Coin cells 20 mm across are sealed on this fixed core in the lower die of a hand press, which loads it with up to 19.6 kN from above. In heights from the die's floor, the cell must rest at 37.5 mm; a locating ring with a 20.05 mm bore slides on the core, its underside moving between 19 and 14.2 mm, and below it a height-setting nut with an M16 x 1 thread, 14.2 mm high, must be able to screw up from the floor by 2.5 mm and no further, passing the ring's force into the core. The floor has a centring recess 14 mm across and 2 mm deep with a 6.6 mm hole through its middle, electrolyte and ethanol wet everything, and 300 cores a year are needed.

The head is 20 mm across, the same as the cell, so the can is carried almost to its edge, and it guides the locating ring with 0.05 mm play. Ring and cans rub on it, so I turn it from 440C, harden it right through in a vacuum furnace and grind it. Hardened, this steel also stands the electrolyte if it is rinsed off with ethanol after work, as no cloth reaches the thread inside the nut; left soft, the stem and its thread would rust.

Below the head the stem carries the M16 x 1 thread. The head's underside lies at 16.7 mm, which is the nut's 14.2 mm plus its 2.5 mm of travel, so it ends that travel without another part.

The core stands only on its foot, 13.96 mm across, in the floor's recess. The wider stem begins 0.5 mm above the floor, so the two faces can't compete. The foot's end is the most heavily loaded place: 19,600 N / 106 mm² = 185 MPa, well within this steel. An M6 thread from below, 15.5 mm deep, holds the core down and leaves the cell's face unbroken.

The part in build123d (millimetres):

```python
"""Die core. Its foot is centred by the recess in which it stands."""

from math import copysign, radians, tan
from build123d import *

UP = (0, 0, 1)
RUNNING = 0.04  # play, on the diameter
EDGE = 0.5  # chamfer
FINE_EDGE = 0.3
MOUTH = 2 * FINE_EDGE  # a tapped or reamed hole is countersunk this much over its size
DRILL_POINT = 118
PITCH = {3: 0.5, 4: 0.7, 5: 0.8, 6: 1, 8: 1.25, 10: 1.5, 12: 1.75, 14: 2, 16: 2}  # ISO 261 coarse
PORT_PITCH = 1
RUN_OUT = {0.75: 1, 1: 1.5, 1.5: 2.5, 2: 4}  # by pitch: length of the groove in which a thread ends
UNDER_ROOT = {0.75: 0.6, 1: 0.8, 1.5: 1.15, 2: 1.5}  # by pitch: depth of that groove, and the chamfer at the tip
SPARE_DRILLED = 2.5  # pitches drilled past the tap
CELL_D = 20
LID_Z = 176
DIE_FLOOR_Z = 148.5
LID_SHANK = 5.5
RING_FLANGE_T = 3
RING_TRAVEL = 4.8  # 0.7 more than a CR2016, the thinnest cell, takes
RING_Z = LID_Z - LID_SHANK - RING_FLANGE_T
CORE_TOP = 186
CORE_M = 16
CORE_FOOT_D = 14
CORE_FOOT_DEPTH = 2
CORE_SCREW_M = 6
CORE_SCREW_DEPTH = 15.5
LIMIT_H = RING_Z - RING_TRAVEL - DIE_FLOOR_Z
LIMIT_TRAVEL = 2.5  # from 0.7 under a CR2016 to 0.2 over a CR2032
CORE_STEM_L = LIMIT_H + LIMIT_TRAVEL


def point_length(d, angle=DRILL_POINT):
    """How far a drill's point runs ahead of the diameter d."""
    return d / 2 / tan(radians(angle / 2))


def half_section(*corners):
    """The sketch of a turned shape, from corners (diameter, z)."""
    with BuildSketch(Plane.XZ) as sketch:
        Polygon(*[(d / 2, z) for d, z in corners], align=None)
    return sketch.sketch


def stepped(start, *steps):
    """The half section of a stepped shaft that begins at z = start; each step is (diameter, z of its end)."""
    corners, z = [(0, start)], start
    for d, end in steps:
        corners += [(d, z), (d, end)]
        z = end
    return half_section(*corners, (0, z))


def band(inner_d, outer_d, start, length):
    """The half section of a ring or groove."""
    return half_section((inner_d, start), (outer_d, start), (outer_d, start + length), (inner_d, start + length))


def drill(at, way, *steps, flat=False):
    """Cuts a stepped hole; each step is (diameter, depth). It ends in a drill's point unless it is flat."""
    corners, z = [(0, 0)], 0
    for d, depth in steps:
        corners += [(d, z), (d, depth)]
        z = depth
    point = 0 if flat else point_length(steps[-1][0])
    section = half_section(*corners, (0, z + point))
    revolve(Plane(at, z_dir=way).location * section, Axis(at, way), mode=Mode.SUBTRACT)


def tapped(m, depth):
    """The steps of a blind hole with a coarse thread."""
    return (m, depth), (m - PITCH[m], depth + SPARE_DRILLED * PITCH[m])


def countersink(at, way, d):
    """Cuts a cone of 90 degrees."""
    section = half_section((0, 0), (d, 0), (0, d / 2))
    revolve(Plane(at, z_dir=way).location * section, Axis(at, way), mode=Mode.SUBTRACT)


def tapped_hole(at, way, m, depth):
    drill(at, way, *tapped(m, depth))
    countersink(at, way, m + MOUTH)


def groove(d, depth, start, length):
    """Cuts a groove in a shank of diameter d, or, if the depth is negative, in a bore."""
    revolve(band(d - 2 * depth, d, start, length), Axis.Z, mode=Mode.SUBTRACT)


def thread_ends(builder, m, pitch, shoulder, tip):
    """Chamfers an outside thread's tip, and cuts the groove in which it ends at its shoulder."""
    chamfer(rims(builder, (m, tip)), UNDER_ROOT[pitch])
    groove(m, UNDER_ROOT[pitch], shoulder, copysign(RUN_OUT[pitch], tip - shoulder))


def rims(builder, *circles):
    """The round edges at each (diameter, z)."""
    return [
        edge
        for edge in builder.edges().filter_by(GeomType.CIRCLE)
        if any(abs(2 * edge.radius - d) < 1e-3 and abs(edge.arc_center.Z - z) < 1e-3 for d, z in circles)
    ]


foot, top = CORE_FOOT_D - RUNNING, CORE_TOP - DIE_FLOOR_Z
with BuildPart() as core:
    revolve(stepped(-CORE_FOOT_DEPTH, (foot, EDGE), (CORE_M, CORE_STEM_L), (CELL_D, top)), Axis.Z)
    thread_ends(core, CORE_M, PORT_PITCH, CORE_STEM_L, EDGE)
    chamfer(rims(core, (foot, -CORE_FOOT_DEPTH), (CELL_D, CORE_STEM_L), (CELL_D, top)), FINE_EDGE)
    tapped_hole((0, 0, -CORE_FOOT_DEPTH), UP, CORE_SCREW_M, CORE_SCREW_DEPTH)

result = core.part
```
